A hinged stay braces the tip of a drone's arm, and its vertical hinge pins are held by two lugs on the upright tip post of the welded aluminium arm; the post is 45 mm in diameter, with its axis 48 mm from the pin's. Each pin screws through its lug with an M14 × 1.5 thread and is locked by a tab washer, whose nose needs a 5 mm hole 12 mm from the pin toward the post. If the stay alone carried both propellers, the pin would push sideways with 1.7 kN at 12 mm from the lug's face; 160 lugs a year are needed, and each gram sits at the end of a long arm.

The lug is as small as the pin allows. A round of 18 mm radius leaves 11 mm of metal outside the thread, and a straight neck 36 mm wide runs back to a 45 mm hollow that fits the post for welding.

The pin tips the lug with 1.7 kN × (12 + 8) mm = 34 N·m. Across the threaded hole, 22 mm of width and 16 mm of thickness give 939 mm³, so the stress is 36 MPa. In 8 mm plate it would be 116 MPa, and only half the thread would hold.

Plate of 6061 is laser-cut and tumbled, and it welds to the post. The thread goes right through, and so does the 5 mm hole for the washer's nose. That hole stays 11 mm clear of the post's surface.

CAD program (build123d, mm):

```python
"""Stay lug. Welded to the tip post, whose axis is at -x; the stay's hinge pin is at the origin."""

from typing import NamedTuple
from build123d import *

class Tube(NamedTuple):
    d: float
    wall: float
    square: bool = False


Z = Vector(0, 0, 1)
DOWN = (Align.CENTER, Align.CENTER, Align.MAX)
TIP = Tube(45, 2)
STAY_OFFSET = 48
LUG_T = 16
STAY_LUG_R = 18
PIN_THREAD = 14
NOSE_R = 12
NOSE_HOLE = 5


def frame(origin, z=Z, x=None):
    """A place with its z axis, and its x axis if that matters."""
    return Location(Plane(origin, x_dir=x, z_dir=z))


def drill(places, d, depth):
    """Holes that go down from each place."""
    with Locations(*places):
        Cylinder(d / 2, depth, align=DOWN, mode=Mode.SUBTRACT)


def on(z, points, up=True):
    return [frame((x, y, z), Z if up else -Z) for x, y in points]


with BuildPart() as part:
    with BuildSketch():
        Circle(STAY_LUG_R)
        Rectangle(STAY_OFFSET - 16, 2 * STAY_LUG_R, align=(Align.MAX, Align.CENTER))
        with Locations((-STAY_OFFSET, 0)):
            Circle(TIP.d / 2, mode=Mode.SUBTRACT)
        Circle(PIN_THREAD / 2, mode=Mode.SUBTRACT)
    extrude(amount=LUG_T)
    drill(on(LUG_T, [(-NOSE_R, 0)]), NOSE_HOLE, LUG_T)

result = part.part
```
